The still side of a carton gripper, against which a moving jaw presses the carton with 1,750 N.

- Datum: the middle of the edge of the gripper's top plate, which is 15 mm thick and 750 mm long; y along it, z up. The edge has M8 threads at y = ±60, ±180 and ±300.
- Side plates, 10 mm thick, meet the jaw at y = ±380, with M5 threads at z = -52.5 and -112.5.
- A rubber pad, 640 x 110 mm and 6 mm thick, is glued on the front, its middle at z = -202.5. It has 17 mm holes round the heads of the pivots' screws. The carton's underside is at z = -273.5 and must stay free.
- The back carries a swinging shaft's two bearing blocks, M8 at y = ±339.5, z = -45.5 and -70.5, and two air cylinders' pivots, M8 at y = ±247, z = -192.5 and -217.5.
- It moves with the robot's wrist. 400 a year.

This jaw is a plate that hangs from its upper edge and is pushed outward near its lower one. At the line of M8 screws the moment is 1,750 N x 0.2025 m = 354 N m. A 12 mm plate of 6061-T6, 770 mm wide less six 9 mm holes, sees about 21 MPa there. As a plain cantilever it would give some 0.6 mm at the pad, which the rubber evens out.

The width of 770 mm reaches over both side plates. Their screws lie lower than the top plate and hold the jaw nearer to the load.

The lower edge ends at z = -262.5, 11 mm above the carton's underside, so the jaw never touches what the carton stands on. The upper edge rises in an arc toward the middle.

Every screw passes through a plain hole: from the back into the top and side plates, from the front into the blocks and pivots. The pivots' screws have button heads, 4.4 mm high, which stay below the face of the 6 mm pad. So the outline is laser-cut, the holes are drilled in a jig, and no thread is needed in the plate.

The part in CadQuery (millimetres):

```python
"""Fixed jaw. The brief's datum lies at x = -226, y = 0, z = -67.5 here; x points from the jaw's back to its front."""

import cadquery as cq

CLEARANCE = {3: 3.2, 4: 4.5, 5: 5.5, 6: 6.6, 8: 9, 10: 11, 12: 13.5, 16: 17.5, 20: 22, 24: 26}

GRIP_TOP = -60
GRIP_PLATE_T = 15
GRIP_X = (-226, 295)
GRIP_L = 750
SKIRT_T = 10
FIXED_JAW_TOP = (-52, -20)
FIXED_JAW_T = 12
JAW_BOTTOM = -330
TINE_Z = -88
CYLINDER_Y = 265
CYLINDER_Z = -310
BLOCK_Y, BLOCK_T, BLOCK_SCREWS = 339.5, 20, (25, 50)
FIXED_FACE_X = GRIP_X[0] - FIXED_JAW_T
GRIP_MID_Z = GRIP_TOP - GRIP_PLATE_T / 2
SHOULDER_L = 16
PIVOT_Y = CYLINDER_Y - (SHOULDER_L + BLOCK_T) / 2

# Hole centres as (y, z)
EDGE_HOLES = [(y, GRIP_MID_Z) for y in (-300, -180, -60, 60, 180, 300)]
CORNER_HOLES = [(j * (GRIP_L + SKIRT_T) / 2, z) for j in (-1, 1) for z in (-120, -180)]
BLOCK_HOLES = [(s * y, z) for s in (-1, 1) for k in BLOCK_SCREWS for y, z in ((BLOCK_Y, TINE_Z - k), (PIVOT_Y, CYLINDER_Z + k))]

half = GRIP_L / 2 + SKIRT_T
jaw = (
    cq.Workplane("YZ", origin=(FIXED_FACE_X, 0, 0))
    .moveTo(-half, JAW_BOTTOM)
    .lineTo(half, JAW_BOTTOM)
    .lineTo(half, FIXED_JAW_TOP[0])
    .threePointArc((0, FIXED_JAW_TOP[1]), (-half, FIXED_JAW_TOP[0]))
    .close()
    .extrude(FIXED_JAW_T)
    .pushPoints(EDGE_HOLES + BLOCK_HOLES)
    .circle(CLEARANCE[8] / 2)
    .cutBlind(FIXED_JAW_T)
    .pushPoints(CORNER_HOLES)
    .circle(CLEARANCE[5] / 2)
    .cutBlind(FIXED_JAW_T)
)

result = jaw
```
